Four square columns hold up the top of a forming machine, and each needs a plate at its lower end. Eight a year.

Measure from the column's axis. The column is a steel tube 200 mm square, welded centrally on top of the plate. Underneath is a thick steel deck with eight M20 threads at the corners and side middles of a square, ±122 mm from the axis. The screw heads are 30 mm across. A 36 mm tie rod runs through the centre. The deck ends 150 mm from the axis on the two outer sides. With x toward the doorway and y toward the nearer front or rear side, the deck's corner beside the doorway lies at (140, 150), and from there its edge slants to (290, −60).

The tie rod presses the column down with 100 kN. Forming adds a bending moment of about 300 N m at the foot. The joint must come apart for transport.

The tie rod keeps this joint shut, so the plate mainly has to pass 100 kN straight from the tube's walls to the deck, and locate the column. A flat S235 plate, 290 mm square and 20 mm thick, does that.

The deck's threads set the holes: eight of 22 mm at ±122 mm. That leaves 12 mm of plate outside each, and the edge stays 5 mm inside the deck's two outer sides. At the slant beside the doorway the plate's rounded corner stays 3.6 mm inside; a square corner would stand out by about 1 mm. Between a screw head and the tube there are 122 − 15 − 100 = 7 mm, which is the room for the weld. The moment adds little: 300 N m over 244 mm, shared by three screws, is about 0.4 kN each.

The centre hole is 40 mm, 2 mm clear of the tie rod all round. Corners have a 12 mm radius. The plate is cut, then drilled in a jig so that it matches the deck.

The part in build123d (millimetres):

```python
"""Column foot."""

import math
from build123d import *

CLEAR = {4: 4.3, 5: 5.5, 6: 6.6, 8: 9, 10: 11, 12: 13.5, 16: 17.5, 20: 22}
FLANGE_W, FLANGE_T, FLANGE_BOLT = 290, 20, 122
FLANGE_BOLTS = [(i * FLANGE_BOLT, j * FLANGE_BOLT) for i in (-1, 0, 1) for j in (-1, 0, 1) if i or j]
TIE_HOLE = 40
HIGH = (Align.CENTER, Align.CENTER, Align.MAX)


def polar(radius, angle):
    return radius * math.cos(math.radians(angle)), radius * math.sin(math.radians(angle))


def turn(point, angle):
    c, s = polar(1, angle)
    return point[0] * c - point[1] * s, point[0] * s + point[1] * c


def corners(x, y):
    return [(x, y), (-x, y), (-x, -y), (x, -y)]


def outline(points, plane=Plane.XY):
    """A flat outline; a point (x, y, r) is rounded."""
    with BuildSketch() as flat:
        Polygon(*[p[:2] for p in points], align=None)
        for p in points:
            if len(p) == 3:
                fillet(flat.vertices().sort_by_distance((p[0], p[1], 0))[0], p[2])
    face = flat.face()
    return plane * (face if face.normal_at().Z > 0 else -face)


def rounded(width, depth, radius, centre=(0, 0), angle=0):
    return [(*turn((centre[0] + x, centre[1] + y), angle), radius) for x, y in corners(width / 2, depth / 2)]


def on_face(points, z, up=1):
    """Places on a level face that looks up or down."""
    return [Pos(x, y, z) * Rot(0 if up > 0 else 180, 0, 0) for x, y in points]


def sink(places, d, depth):
    with Locations(*places):
        Cylinder(d / 2, depth, align=HIGH, mode=Mode.SUBTRACT)


FLANGE_OUTLINE = rounded(FLANGE_W, FLANGE_W, 12)

with BuildPart() as plate:
    extrude(outline(FLANGE_OUTLINE), FLANGE_T)
    Hole(TIE_HOLE / 2)
    sink(on_face(FLANGE_BOLTS, FLANGE_T), CLEAR[20], FLANGE_T)

result = plate.part
```
